Needed: 150 rods a year for the damper of a prosthetic knee. The rod pushes a piston into oil as the knee bends, with up to 8.7 kN and a stroke of 43.3 mm.

Take the shoulder that presses on the piston as zero. Below it lie a hard washer, 6 x 12 x 1.2 mm, and a bronze piston 10 mm thick with an M6 x 1 thread. Above it the rod runs through a guide of 8.05 mm bore, an 8 mm polyurethane seal and an 8 mm wiper. With the knee straight the wiper's outer end is at 15.8 mm.

The upper joint is at 70.5 mm: an 8 mm pin in a bush of 10 mm outside diameter and 12 mm length. It swings in a slot 12.2 mm wide, whose end comes within 8.1 mm of the pin's centre. The upper end is exposed to damp and dust.

Seal and guide fix the diameter at 8 mm: 8,700 / 50.3 = 173 MPa in compression, which hardened 420 stainless steel takes easily while it resists damp. As a strut of 70.5 mm with pinned ends it has an Euler buckling load near 80 kN.

Rod and eye are one piece. A screwed eye would need a thread in an 8 mm rod and could work loose. It is turned in short stages, because it is slender, then milled to the eye, hardened, ground, chromed and polished for the seal.

The 8 mm length runs 59 mm from the shoulder. At full stroke the wiper reaches just that far: 15.8 + 43.3. From there the rod widens into an eye 12 mm thick, with an end radius of 7 mm that turns freely in front of the slot's end. The eye is reamed to 10 mm for the bush.

At the other end an M6 stud, with a 4.7 mm undercut at the shoulder, lets the washer seat flat.

CAD program (build123d, mm):

```python
"""Piston rod."""

import math
from collections import namedtuple
from build123d import *

Y = Vector(0, 1, 0)
Z = Vector(0, 0, 1)
CUT, KEEP = Mode.SUBTRACT, Mode.INTERSECT
COARSE = {2: 0.4, 2.5: 0.45, 3: 0.5, 4: 0.7, 5: 0.8, 6: 1, 8: 1.25}
EDGE = 0.3  # chamfer on turned edges and at the mouths of seats
DRILL_POINT = 140
Bore = namedtuple("Bore", "at way d depth kind pitch sink angle", defaults=("drill", 0, 0, 90))
Thread = namedtuple("Thread", "male d pitch start end")
Profile = namedtuple("Profile", "outside inside threads", defaults=((), ()))


def sin(degrees):
    return math.sin(math.radians(degrees))


def cos(degrees):
    return math.cos(math.radians(degrees))


def tan(degrees):
    return math.tan(math.radians(degrees))


def along(at, way):
    """The place of a piece whose z axis points that way."""
    return Plane(origin=at, z_dir=way).location


KNEE = Vector(-3, 0, 522)
ROD_PIN, DAMPER_PIN = KNEE + Vector(-21.5, 0, 16), Vector(2, 0, 338)
EYE_W = 12
EYE_SHANK = 19
EYE_STUD = 8
EYE_BORE = 10
EYE_HOLES = [Bore((0, 0, -EYE_SHANK), Z, 6, EYE_STUD + 1.5, "tap"), Bore((0, EYE_W / 2, 0), -Y, EYE_BORE, EYE_W + 1, "ream", sink=EYE_BORE + 2 * EDGE)]
DAMPER_L = (ROD_PIN - DAMPER_PIN).length
ROD_D = 8
PISTON_Z = 120
PISTON_H = 10
PISTON_WASHER = (12, 6, 1.2)
ROD_Z, ROD_EYE_R, ROD_HEAD_D = PISTON_Z + PISTON_H + PISTON_WASHER[2], 7, 19
ROD_EYE_Z = DAMPER_L - ROD_Z
ROD_L = ROD_EYE_Z - 11.5
ROD = Profile([(6, -10), (6, -2), (4.7, -2), (4.7, 0), (ROD_D, 0), (ROD_D, ROD_L), (ROD_HEAD_D, ROD_EYE_Z - 3), (ROD_HEAD_D, ROD_EYE_Z + ROD_EYE_R + 0.5)], (), [Thread(True, 6, 1, -10, -2)])
ROD_HOLES = [EYE_HOLES[1]._replace(at=(0, EYE_W / 2, ROD_EYE_Z))]


def rect(a0, a1, b0, b1, r=0):
    return [(a0, b0, r), (a1, b0, r), (a1, b1, r), (a0, b1, r)]


def outline(corners):
    """A face through the corners, each rounded by its own radius."""
    spots, bends = [Vector(*c[:2]) for c in corners], []
    for k, (corner, p) in enumerate(zip(corners, spots)):
        r = corner[2] if len(corner) > 2 else 0
        a, b = (spots[k - 1] - p).normalized(), (spots[(k + 1) % len(spots)] - p).normalized()
        half = math.acos(max(-1, a.dot(b))) / 2
        bends.append([p + a * (r / math.tan(half)), p + (a + b).normalized() * (r / math.sin(half) - r), p + b * (r / math.tan(half))] if r else [p])
    edges = []
    for bend, following in zip(bends, bends[1:] + bends[:1]):
        if len(bend) == 3:
            edges.append(Edge.make_three_point_arc(*bend))
        if (following[0] - bend[-1]).length > 1e-6:
            edges.append(Edge.make_line(bend[-1], following[0]))
    return Face(Wire(edges))


def side(corners, y0, y1, mode=Mode.ADD):
    """Extrudes an (x, z) outline."""
    extrude(Plane.XZ.offset(-y0) * outline(corners), y1 - y0, dir=Y, mode=mode)


def pilot(hole):
    """Diameter and depth of what is drilled before a tap or reamer, and whether it ends in a point."""
    pitch = hole.pitch or COARSE.get(hole.d, 0)
    if hole.kind == "tap":
        return hole.d - pitch, hole.depth + 2 * pitch, True
    if hole.kind == "port":
        return hole.d - pitch, hole.depth + 1.7 * pitch, False
    if hole.kind == "ream" and hole.d <= 20:
        return round(hole.d - 0.2, 1), hole.depth + 0.6, True
    return hole.d, hole.depth, hole.kind == "drill"


def point_length(d):
    return d / 2 * cos(DRILL_POINT / 2) / sin(DRILL_POINT / 2)


def drill(holes):
    for hole in holes:
        d, depth, pointed = pilot(hole)
        mouth = [(hole.sink / 2, 0), (hole.d / 2, (hole.sink - hole.d) / 2 / tan(hole.angle / 2))] if hole.sink else [(hole.d / 2, 0)]
        beyond = [(d / 2, hole.depth), (d / 2, depth)] if depth > hole.depth else []
        section = outline([(0, 0), *mouth, (hole.d / 2, hole.depth), *beyond, (0, depth + pointed * point_length(d))])
        add(along(hole.at, hole.way) * Solid.revolve(Plane.XZ * section, 360, Axis.Z), mode=CUT)


def contour(profile):
    """The closed half section (radius, z, arc), up the outside and down the inside, with its square outer corners chamfered."""
    outside = [(p[0] / 2, p[1], p[2] if len(p) > 2 else 0) for p in profile.outside]
    low, high, inside = outside[0][1], outside[-1][1], list(profile.inside)
    inside = [(0, low)] * (not inside or inside[0][1] > low) + inside + [(0, high)] * (not inside or inside[-1][1] < high)
    arcs = [-p[2] if len(p) > 2 else 0 for p in inside[1:]] + [0]
    loop, out = outside + [(p[0] / 2, p[1], arc) for p, arc in zip(inside, arcs)][::-1], []
    for before, (r, z, arc), after in zip(loop[-1:] + loop, loop, loop[1:] + loop[:1]):
        a, b = Vector(r - before[0], z - before[1]), Vector(after[0] - r, after[1] - z)
        size = next((0.65 * t.pitch for t in profile.threads if t.male and (t.d / 2, t.start) == (r, z)), EDGE)
        if r and not arc and not after[2] and min(a.length, b.length) > 0.9 and a.normalized().cross(b.normalized()).Z > 0.999:
            out += [(r + v.X, z + v.Y, 0) for v in (a.normalized() * -size, b.normalized() * size)]
        else:
            out.append((r, z, arc))
    return out


def turn(profile):
    loop = contour(profile)
    with BuildSketch(Plane.XZ) as section:
        with BuildLine():
            for a, b in zip(loop, loop[1:] + loop[:1]):
                RadiusArc(a[:2], b[:2], -b[2]) if b[2] else Line(a[:2], b[:2])
        make_face()
    revolve(section.sketch, Axis.Z)


with BuildPart() as rod:
    turn(ROD)
    side(rect(-ROD_EYE_R, ROD_EYE_R, -ROD_L, ROD_EYE_Z + ROD_EYE_R, ROD_EYE_R), -EYE_W / 2, EYE_W / 2, KEEP)
    drill(ROD_HOLES)

result = rod.part
```
